Needed: a piece that holds a 0.5 kg touch display in a robot's control panel from behind. Datum: the panel's outer face, at the display's middle.

- The panel is formed plastic, nominally 3 mm thick but uneven.
- The display's bezel, 182 x 120 mm, rests on the outside. Its body, 170 x 106 mm, passes through a window 171 x 107 mm and ends 28 mm behind the datum.
- The body's back has two M4 threads, 11 mm deep, 100 mm apart on the horizontal middle line.
- A cable socket, 13 mm square, stands on the back, 60 mm to one side and 35 mm up.
- Foam strips, 12 mm wide and 5 mm thick, go between this piece and the panel, squeezed by about 30%.
- A nut on the panel limits the room on one side to 125 mm from the middle.
- Driving shakes it; the display must not rattle.
- 60 a year.

A hat-shaped strip of 2 mm 5052 sheet does the job: laser-cut and folded four times, with no tool of its own.

The middle lies on the display's back and takes two M4 screws in 4.5 mm holes, 100 mm apart. The legs come forward outside the body, with 6 mm of air on each side, and end in feet that face the panel. The feet stop 6.5 mm behind the datum, 3.5 mm from a 3 mm panel, so a 5 mm foam strip is squeezed by 30%. The screws pull the metal tight on the display, while the foam takes up the panel's uneven thickness and keeps the bezel seated.

The feet reach 108 mm from the middle, inside the 125 mm limit, and leave room for the 12 mm foam beyond the bend. The strip is 40 mm wide: its edge at 20 mm stays 8.5 mm clear of the cable socket.

CAD program (FreeCAD, mm):

```python
"""Display clamp."""

import FreeCAD as App
import Part
from FreeCAD import Vector

SKIN = 2  # thickness of the aluminium sheet, and its inside bend radius
HOOD_WALL = 3
DISPLAY_BODY = (170, 106, 28)
CLAMP_W, CLAMP_SPAN, CLAMP_HOLES, CLAMP_FOOT = 40, 184, 100, 16
CLAMP_GAP = 3.5
CLEARANCE = {3: 3.4, 4: 4.5, 5: 5.5, 6: 6.6, 8: 9}
UP = (0, 0, 1)
BOTH = (1, -1)


def bent(thick, *middle, radius=None):
    """The section of a sheet that is bent at right angles along this middle line."""
    radius = radius or thick
    points = [Vector(*p) for p in middle]
    sides = [(b - a).normalize().cross(Vector(*UP)) * (thick / 2) for a, b in zip(points, points[1:])]
    shifts = [sides[0], *(a + b for a, b in zip(sides, sides[1:])), sides[-1]]
    left = [a.cross(b).z > 0 for a, b in zip(sides, sides[1:])]
    edges = []
    for way in BOTH:  # out along one side, back along the other
        line = [p + s * way for p, s in zip(points, shifts)][::way]
        start = line[0]
        for a, corner, b, turn in zip(line, line[1:], line[2:], left[::way]):
            r = radius + thick * (turn == (way > 0))
            back, on = (a - corner).normalize(), (b - corner).normalize()
            centre = corner + (back + on) * r
            middle_of_arc = centre - (back + on).normalize() * r
            edges.append(Part.LineSegment(start, corner + back * r).toShape())
            edges.append(Part.Arc(corner + back * r, middle_of_arc, corner + on * r).toShape())
            start = corner + on * r
        edges.append(Part.LineSegment(start, line[-1]).toShape())
        k = -1 if way > 0 else 0
        edges.append(Part.LineSegment(points[k] + shifts[k] * way, points[k] - shifts[k] * way).toShape())
    return Part.Face(Part.Wire(edges))


x, z, foot = CLAMP_SPAN / 2, -DISPLAY_BODY[2] - SKIN / 2, -HOOD_WALL - CLAMP_GAP - SKIN / 2
section = bent(SKIN, (-x - CLAMP_FOOT, foot), (-x, foot), (-x, z), (x, z), (x, foot), (x + CLAMP_FOOT, foot))
section.rotate(Vector(0, 0, 0), Vector(1, 0, 0), 90)
section.translate(Vector(0, -CLAMP_W / 2, 0))
clamp = section.extrude(Vector(0, CLAMP_W, 0))
for side in BOTH:
    clamp = clamp.cut(Part.makeCylinder(CLEARANCE[4] / 2, 2 * SKIN, Vector(side * CLAMP_HOLES / 2, 0, z - SKIN)))

result = clamp
Part.show(result)
```
